Speed and time on a laboratory mixer are set by one rotary control, turned in clicks and pressed to select. Its knob has these conditions (datum: shaft axis, panel face as z = 0; mm):

- Shaft: 6 across, knurled with 18 teeth, split over its last 7, end at z 11.
- The shaft's fixed bush, 7 across, ends at z 1.
- Pressing moves the knob 0.5 toward the panel; it must not touch the bush, or the 0.3 of film on the panel.
- A neighbouring key's edge is 14.4 from the axis.
- Each click takes 15 N·mm, and a press about 6.5 N.
- Turned with gloved fingers; wiped with 70% ethanol.
- Fitted last, from the front, without tools.
- 3,000 a year.

Gloved fingers want a large knob, and the key beside it limits the radius. A diameter of 24.5 mm leaves 2 mm to the key, and a click then takes only 15 / 12 = 1.2 N at the rim.

ABS is injection moulded as a hollow cap, gated at the lower rim. The side tapers from 24.5 to 21.5 mm over 11 mm of height, which releases it from the mould. The wall is about 1.8 mm and the slightly domed top 2 to 2.5 mm, so the top does not sink much.

The hub's bore is a plain 5.87 mm. The split, knurled shaft closes a little and bites into it, so the knob pushes on and needs no screw. The bore ends 9 mm up, and there the shaft's end stops the knob with its rim 2 mm off the panel: 1.2 mm is left over the film when pressed. The hub starts 3.5 mm above the rim, well clear of the bush.

The part in CadQuery (millimetres):

```python
"""Knob. z = 0 is its lower rim, 2 mm above the panel face."""

import math
import cadquery as cq

KNOB_D = 24.5
KNOB_H = 11
KNOB_SEAT = 9

r, face = KNOB_D / 2, KNOB_D / 2 - 1.5

# the domed top is level at the axis and falls 0.5 to the rim
dome_r = (face**2 + 0.5**2) / (2 * 0.5)
mid = math.asin(face / dome_r) / 2

body = (
    cq.Workplane("XZ")
    .moveTo(0, KNOB_H + 0.5)
    .threePointArc(
        (dome_r * math.sin(mid), KNOB_H + 0.5 - dome_r * (1 - math.cos(mid))),
        (face, KNOB_H),
    )
    .lineTo(r, 0)
    .lineTo(r - 1.8, 0)
    .lineTo(face - 1.6, KNOB_SEAT)
    .lineTo(4.2, KNOB_SEAT)
    .lineTo(4.1, KNOB_SEAT - 5.5)
    .lineTo(0, KNOB_SEAT - 5.5)
    .close()
    .revolve(360, (0, 0, 0), (0, 1, 0))
)

# the rim and both corners at the seat
body = (
    body.edges()
    .filter(lambda e: e.IsClosed() and e.Center().z > KNOB_SEAT - 1)
    .fillet(0.6)
)

# for a split encoder shaft 6 with 18 teeth
bore = cq.Workplane("XY").circle(5.87 / 2).extrude(KNOB_SEAT)

result = body.cut(bore)
```
